The head of a humanoid robot needs a skeleton between the neck's last servo and everything in the head. The servo faces forward; take its axis and output face as datum. The output has four M3 threads on a 20 mm circle and a pilot of 10.9 mm, and gives 25 N m at most. A stereo camera (75 g) stands upright with threads 38 mm to each side, 78 mm ahead; a lidar (170 g) hangs below with threads 20 mm to each side, 52 mm ahead. Their shared level is about 15 mm above the axis. The camera's cable drops down 28 mm ahead. Covers are fixed with M3: from the sides, 45 mm out and 3 mm ahead, at heights 37 and 61 mm; from behind, at 34 mm out and 26 up, and 30 mm out and 70 up. Indoor use, 100 a year.

The sensors must keep their aim to each other and to the neck, so one rigid piece carries both. It is an L of 7075-T6: an upright plate 6 mm thick on the servo, and a shelf 5 mm thick that reaches 86 mm ahead, with the camera on top and the lidar underneath.

Both are 90 mm wide, which brings the upright's edges to the side covers' screws. The covers' M3 threads are cut straight into the upright, so no brackets are needed. Toward the servo the plate narrows to 30 mm. The servo's screw heads are sunk 4 mm, with 2 mm left under them.

A 60 × 24 mm slot in the shelf passes the camera's cable. A 48 × 34 mm window takes 27 g out of the upright. At 100 a year the frame is milled from the block, and anodised. Its holes go in from the front, from above and from both sides, so a five-axis mill needs two set-ups, and a three-axis one at least four.

CAD program (build123d, mm):

```python
"""Head frame.

Z is up and -Y ahead. The servo's axis lies at x = 0, z = 760, and its output face at y = -18.
"""

import math
from typing import NamedTuple
from build123d import *

ELBOW_Y = -10  # the elbow lies ahead of both arm axes, so that it folds further
WRIST, NECK_Z = 190, 712  # elbow to wrist pitch; height of neck pitch
SERVO_STEP = 48  # from pitch to roll in wrists and neck
X, Y, Z = Vector(1, 0, 0), Vector(0, 1, 0), Vector(0, 0, 1)
SLIP = 0.04
PITCH = {2.5: 0.45, 3: 0.5, 4: 0.7, 5: 0.8, 6: 1, 8: 1.25}
CLEAR = {2.5: 2.9, 3: 3.4, 4: 4.5, 5: 5.5, 6: 6.6, 8: 9}
HEAD = {2.5: 4.5, 3: 5.5, 4: 7, 5: 8.5, 6: 10, 8: 13}  # ISO 4762
CENTRE = [(0, 0)]


def facing(origin, normal, across=None):
    """A plane at a point of a link, looking along normal."""
    return Plane(origin, x_dir=across or (Y if abs(Vector(normal).X) > 0.9 else X), z_dir=normal)


def polar(radius, angle):
    return radius * math.cos(math.radians(angle)), radius * math.sin(math.radians(angle))


def circle_of(count, radius, start=0.0):
    return [polar(radius, start + 360 * k / count) for k in range(count)]


def both(*spots):
    """The spots and their mirror images, as one way round."""
    return [*spots, *((-s[0], *s[1:]) for s in reversed(spots) if s[0])]


def rounded(corners):
    """A face within corners (u, v) or (u, v, radius)."""
    points, arcs = [Vector(c[0], c[1]) for c in corners], []
    for k, (p, corner) in enumerate(zip(points, corners)):
        a, b = (points[k - 1] - p).normalized(), (points[(k + 1) % len(points)] - p).normalized()
        r, half = (*corner, 0)[2], math.acos(max(-1, a.dot(b))) / 2
        arcs.append((p + a * (r / math.tan(half)), p + (a + b).normalized() * (r / math.sin(half) - r), p + b * (r / math.tan(half))) if r else (p, p, p))
    return linked(arcs)


def linked(arcs):
    """A face within three-point arcs, with straights where they don't meet."""
    edges = []
    for k, (start, middle, end) in enumerate(arcs):
        if (start - arcs[k - 1][2]).length > 1e-5:
            edges.append(Edge.make_line(arcs[k - 1][2], start))
        if (end - start).length > 1e-5:
            edges.append(Edge.make_three_point_arc(start, middle, end))
    return Face(Wire(edges))


def oblong(u0, u1, v0, v1, r=0):
    return rounded([(u0, v0, r), (u1, v0, r), (u1, v1, r), (u0, v1, r)])


def prism(face, axis, start, end):
    """The face drawn out from start to end along "x" (it lies in y, z), "y" (in x, z) or "z" (in x, y)."""
    plane, way = {"x": (Plane.YZ, X), "y": (Plane.XZ, Y), "z": (Plane.XY, Z)}[axis]
    return Solid.extrude(Pos(way * start) * plane.location * face, way * (end - start))


def pad(face, axis, start, end):
    """Extrudes a sketch onto the piece that is being built."""
    add(prism(face, axis, start, end))


def pocket(face, axis, start, end):
    add(prism(face, axis, start, end), mode=Mode.SUBTRACT)


def rods(plane, spots, d, top, bottom):
    return [Solid.make_cylinder(d / 2, top - bottom, Plane(plane.from_local_coords((u, v, bottom)), plane.x_dir, plane.z_dir)) for u, v in spots]


def drill(plane, spots, d, depth, above=0):
    """Holes that go in against the plane's normal."""
    add(rods(plane, spots, d, above, -depth), mode=Mode.SUBTRACT)


def tap(plane, spots, size, depth):
    """Blind threads; the core hole goes three pitches further."""
    add(rods(plane, spots, size, 0, -depth) + rods(plane, spots, size - PITCH[size], 0, -depth - 3 * PITCH[size]), mode=Mode.SUBTRACT)


def counterbore(plane, spots, size, depth, sunk):
    add(rods(plane, spots, CLEAR[size], 0, -depth) + rods(plane, spots, HEAD[size] + 1, 0, -sunk), mode=Mode.SUBTRACT)


FLOAT = 0.2  # end play beside each disc
PIN_PLAY = 0.02
PIN_SEAT = 4.4
BOARD_T, BOARD_LIFT, MAGNET_T = 1.6, 2.5, 2.5
HUB_BOSS = 3  # the rotor hub's boss, which carries its encoder magnet, is so much wider than the shaft
ROTOR_TRACK = 4


class Module(NamedTuple):
    name: str
    gears: str  # the size whose discs and carrier it has
    outside: float  # of the drum
    wall: float  # front wall, with the ring's flange behind it
    web: float  # rotor web and end cap
    nose: float  # spigot round the main bearing
    lip: float  # of the nose, over the main bearing
    main: tuple  # crossed roller bearing: bore, outside, width
    collar: float  # of the flange, behind that bearing
    face: float  # z of the flange's face
    plate: float  # thickness of the link's plate round the nose
    journal: tuple  # shaft bearings: bore, outside, width, name
    front: float  # z of the front one
    seal: tuple  # bore, which is the carrier's outside; outside, which is the ring's bore; width
    needle: tuple  # disc bearings: bore, outside, width, which is the disc's too
    lobes: int  # of a disc, and so the ratio; the ring has one roller more
    ring: tuple  # the rollers' pitch radius, diameter and length
    throw: float
    pins: tuple  # count, diameter, circle, length
    mount: tuple  # count, thread, circle, length of the screws
    thread: float  # in the output flange, between the pins
    cap_thread: float
    stator: tuple  # outside, stack, height of the end turns, lead
    sleeve: float  # the stator's bore
    rotor: float  # outside
    tube: float  # outside of the cable tube
    board: float  # diameter of the driver board
    plug: str  # of each of its two bus sockets
    torque: tuple  # rated and peak at the output, N m, at 85 % efficiency
    grams: tuple  # stack, windings, rotor, main bearing
    outrigger: tuple = ()  # a needle bearing in the nose, round a crank's hub: bore, outside, width

    @property
    def flat(self):
        """From the shaft's axis to the flat that the rotor drives."""
        return 0.45 * self.journal[0]

    @property
    def grip(self):
        """So much of that plate lies under the screws' heads."""
        return self.mount[3] - self.wall

    @property
    def floor(self):
        """Of the drum; the ring's flange lies on it."""
        return self.mount[1] - self.wall

    @property
    def land(self):
        """Lip and ring bear on the main bearing's outer ring from this diameter out."""
        return self.main[1] - 4 * math.ceil((self.main[1] - self.main[0]) / 16)

    @property
    def tip(self):
        """z of the nose's end."""
        return self.main[2] + (0.5 + self.outrigger[2] if self.outrigger else self.lip)

    @property
    def root(self):
        """The blend between the flange and its collar."""
        return 0.5 if self.collar > 2 else 0.2

    @property
    def ring_bore(self):
        """Between the grooves; the discs' teeth clear it."""
        return 2 * max(self.ring[0], self.ring[0] - self.ring[1] / 2 + 2 * self.throw + 0.1)

    @property
    def seal_seat(self):
        """z of the shoulder behind the rollers, which lie between the seal's case and the main bearing."""
        return -self.ring[2] - FLOAT

    @property
    def pilot(self):
        """The next link's bore round the flange."""
        return self.main[0] + SLIP

    @property
    def discs(self):
        """The rear faces of both discs."""
        return [-self.collar - k * (self.needle[2] + FLOAT) for k in (1, 2)]

    @property
    def carrier(self):
        return self.discs[1] - FLOAT

    @property
    def pin_hole(self):
        """In the discs."""
        return self.pins[1] + 2 * self.throw + PIN_PLAY

    @property
    def pin_ends(self):
        return self.carrier - PIN_SEAT, self.carrier - PIN_SEAT + self.pins[3]

    @property
    def tail(self):
        """The cable tube's rear end, with the output encoder's magnet."""
        return self.board_seat - BOARD_T - 0.5 - MAGNET_T

    @property
    def hub(self):
        return self.carrier - self.journal[2]

    @property
    def stack(self):
        return -self.wall - 1 - self.stator[2]

    @property
    def rotor_web(self):
        return self.stack - self.stator[1] - self.stator[2] - 1

    @property
    def rim(self):
        return self.rotor_web - self.web - 1

    @property
    def board_seat(self):
        return self.rim - self.web - BOARD_LIFT

    @property
    def rotor_magnet(self):
        """Bore and outside."""
        return self.journal[0] + HUB_BOSS, self.journal[0] + HUB_BOSS + 2 * ROTOR_TRACK

    @property
    def output_magnet(self):
        return self.tube, round(1.5 * self.tube)

    @property
    def room(self):
        return self.rotor + 1.4

    @property
    def lugs(self):
        return circle_of(4, self.room / 2 + self.cap_thread, 45)

    @property
    def leads(self):
        """Where the three phase leads rise, in a duct outside the rotor, to the board."""
        return [(-self.room / 2 - self.stator[3] / 2 - 0.5, k * (self.stator[3] + 2.2)) for k in (-1, 0, 1)]

    @property
    def board_screws(self):
        return circle_of(3, self.board / 2 - 4)

    @property
    def ways(self):
        return 2 * int(self.plug[-1])

    @property
    def socket(self):
        """x of both sockets' mouths, and their distance from the middle."""
        return {"Micro-Fit 2x3": (4, 19), "Mini-Fit 2x3": (8, 22), "Mini-Fit 2x4": (8, 23)}[self.plug]

    @property
    def pegs(self):
        """The sockets' locating pegs."""
        (x, y), (back, across) = self.socket, (4.6, [0]) if "Micro" in self.plug else (6.6, [way * 2.1 * (self.ways / 2 - 1) for way in (-1, 1)])
        return [(x - back, way * y + step) for way in (1, -1) for step in across]

    @property
    def pin_spots(self):
        return circle_of(self.pins[0], self.pins[2] / 2, 180 / self.pins[0])

    @property
    def output_spots(self):
        return circle_of(self.pins[0], self.pins[2] / 2)

    @property
    def mount_spots(self):
        return circle_of(self.mount[0], self.mount[2] / 2, 180 / self.mount[0])


SMALL = Module("Small", "Small", outside=77, wall=5, web=1.5, nose=60, lip=1.6, main=(40, 56, 8), collar=2, face=10, plate=6, journal=(12, 21, 7, "3801"), front=-0.5,
               seal=(40, 47, 4), needle=(16, 20, 6), lobes=39, ring=(22.5, 2, 15.8), throw=0.45, pins=(6, 5, 30, 32), mount=(6, 3, 68, 8), thread=4, cap_thread=2.5,
               stator=(67, 12, 2.5, 1.2), sleeve=50, rotor=72.6, tube=8, board=68, plug="Micro-Fit 2x3", torque=(24, 74), grams=(75, 50, 62, 66))
KNEE_DRIVE = facing((-7, -8, -143), -X, Z)
ELBOW = facing((12, ELBOW_Y, 0), X, Z)
SERVO_HALF = 18
SERVO_BORE = 8
SERVO_PLATE = 5
SERVO_OUTPUT = circle_of(4, 10, 45)
NECK_YAW = facing((0, 0, 604), Z, X)
ARM_BACK = 39
ARM_STAY = -72
FOREARM_X = ELBOW.origin.X + SMALL.face + 10
FOREARM_STAY = -62
SPAR = 17  # half of the shank's width, and of the spine's
DECK_Z = NECK_YAW.origin.Z - SERVO_HALF
SADDLE_Y = (54, 64)  # its legs
SHELF_Z = (772, 777)  # in the head
CAMERA_SCREWS = both((38, -96))
LIDAR_SCREWS = both((20, -70))
CALF_SCREWS = [(-21, -71), (4, -256)]  # y, z
FIXINGS = {
    "pelvis cowl": [((x, SADDLE_Y[1], 142), Y) for x in (-16.5, 16.5)],
    "hub cap": [((0, 33.5, 40), Z), ((0, 37.5, -40), -Z)],
    "thigh front": [((-30, -68, -104), -Y), ((21, -26, -272), X), ((-27, -26, -272), -X)],
    "outer thigh": [((KNEE_DRIVE.origin.X, 54, -72), X), ((KNEE_DRIVE.origin.X, -36, -68), X), ((21, -34, -234), X), ((21, 22, -234), X)],
    "inner thigh": [((-27, -36, -221), -X), ((-35, -62, -176), -X)],
    "knee cap": [((21, -22, -306), X), ((-27, -22, -306), -X)],
    "shin": [((way * SPAR, y, z), X * way) for y, z in ((-43, -148), (-24, -256)) for way in (1, -1)],
    "outer calf": [((SPAR, y, z), X) for y, z in CALF_SCREWS],
    "inner calf": [((-SPAR, y, z), -X) for y, z in CALF_SCREWS],
    "toe cap": [((way * 40, y, -40.5), X * way) for y in (-90, -10) for way in (1, -1)],
    "heel cap": [((way * 40, y, -40.5), X * way) for y in (16, 29) for way in (1, -1)],
    "chest": [((x, -62, z), -Y) for x, z in both((90, 554), (40, 494))],
    "belly": [((x, -62, z), -Y) for x, z in both((56, 366), (40, 404))],
    "back": [((x, 62, z), Y) for x, z in both((132, 474), (110, 555), (134, 412))],
    "battery door": [((x, 62, z), Y) for x, z in both((127, 310), (36, 535))],
    "neck sleeve": [((x, 14, DECK_Z), Z) for x in (-54, 54)],
    "helmet": [((way * 45, -21, z), X * way) for z in (797, 821) for way in (1, -1)],
    "crown": [((x, -18, 830), Y) for x in (-30, 30)],
    "nape": [((x, -18, 786), Y) for x in (-34, 34)],
    "shoulder sleeve": [((-92, 0, 30), Z), ((-72, 42, 16), Y)],
    "other shoulder sleeve": [((-92, 0, -30), -Z), ((-72, 42, -16), Y)],
    "front arm shell": [((-43.5, -7, -108), -X), ((-43.5, -7, -171), -X), ((24, 26.5, -58), X)],
    "rear arm shell": [((-43.5, 7, -171), -X), ((0, ARM_BACK, ARM_STAY - 3), Y)],
    "arm panel": [((43.5, 0, -108), X), ((43.5, 7, -171), X)],
    "outer forearm": [((FOREARM_X, 7, z), X) for z in (FOREARM_STAY - 3, -102)],
    "inner forearm": [((-25, y, 79 - WRIST), -X) for y in (3, 17)],
}


def fixing_holes(*covers):
    for at, way in (fixing for cover in covers for fixing in FIXINGS[cover]):
        tap(facing(at, way), CENTRE, 3, 7)


def servo_horn(plane, thick=SERVO_PLATE):
    """In a link: holes for a servo's output."""
    top = plane.offset(SERVO_HALF + thick)
    counterbore(top, SERVO_OUTPUT, 3, thick, thick - 2)
    drill(top, CENTRE, SERVO_BORE + 3, thick)  # on the output's pilot


roll, front = NECK_Z + SERVO_STEP, -SERVO_HALF - 6
with BuildPart() as frame:
    pad(rounded(both((15, roll - 16, 12), (45, SHELF_Z[0]), (45, 840, 8))), "y", front, -SERVO_HALF)
    pad(rounded(both((45, -104, 6), (45, front))), "z", *SHELF_Z)
    pocket(oblong(-24, 24, 788, 822, 8), "y", front, 0)
    pocket(oblong(-30, 30, -58, -34, 8), "z", *SHELF_Z)
    servo_horn(facing((0, 0, roll), -Y), 6)
    drill(Plane.XY.offset(SHELF_Z[1]), CAMERA_SCREWS + LIDAR_SCREWS, CLEAR[3], 5)
    drill(Plane.XZ.offset(-front), [(at[0], at[2]) for at, _ in FIXINGS["crown"] + FIXINGS["nape"]], 3, 6)
    fixing_holes("helmet")

result = frame.part
```
